Two upper covers of a robot, both of 2.5 mm 5052 aluminium, meet edge to edge at a vertical seam on each side, with a 0.5 mm gap. Something behind the seam has to keep them flush. The front cover stays on. The rear one comes off whenever a fuse is changed, and is held at each seam by two countersunk M3 × 8 screws, 11.5 mm behind the seam and 74 mm apart in height. No fastener may show on the front cover. We build 100 robots a year, with two seams each.

Since nothing may show on the front cover, the strap is welded inside it, and the rear cover is screwed to the half that sticks out. Welding asks for the covers' own alloy, so it is 5052, laser-cut.

At 46 mm wide it reaches 23 mm behind each cover, which puts the screws in the middle of the free half. Its 106 mm height leaves 16 mm beyond each screw. The screws are undone at every fuse change, so the strap is 5 mm thick: an M3 thread gets ten turns in soft aluminium, and the 8 mm screw uses all of them.

Both holes are drilled and tapped after welding, so that the weld's pull cannot shift them. The corners are rounded to 4 mm.

The part in FreeCAD (millimetres):

```python
"""Seam strap. Welded inside the upper front cover; the rear cover is screwed to it."""

import FreeCAD as App
import Part
from FreeCAD import Vector

PLATE = 5
SEAM_SCREW = 11.5
UPPER_SCREW_Z = (301, 375)
STRAP = (46, 106)

STRAP_HOLES = [(SEAM_SCREW, z - sum(UPPER_SCREW_Z) / 2) for z in UPPER_SCREW_Z]

part = Part.makeBox(*STRAP, PLATE, Vector(-STRAP[0] / 2, -STRAP[1] / 2, 0))
corners = [e for e in part.Edges if e.BoundBox.ZLength > PLATE / 2]
part = part.makeFillet(4, corners)

for x, y in STRAP_HOLES:
    part = part.cut(Part.makeCylinder(3 / 2, PLATE, Vector(x, y, 0)))

result = part
Part.show(result)
```
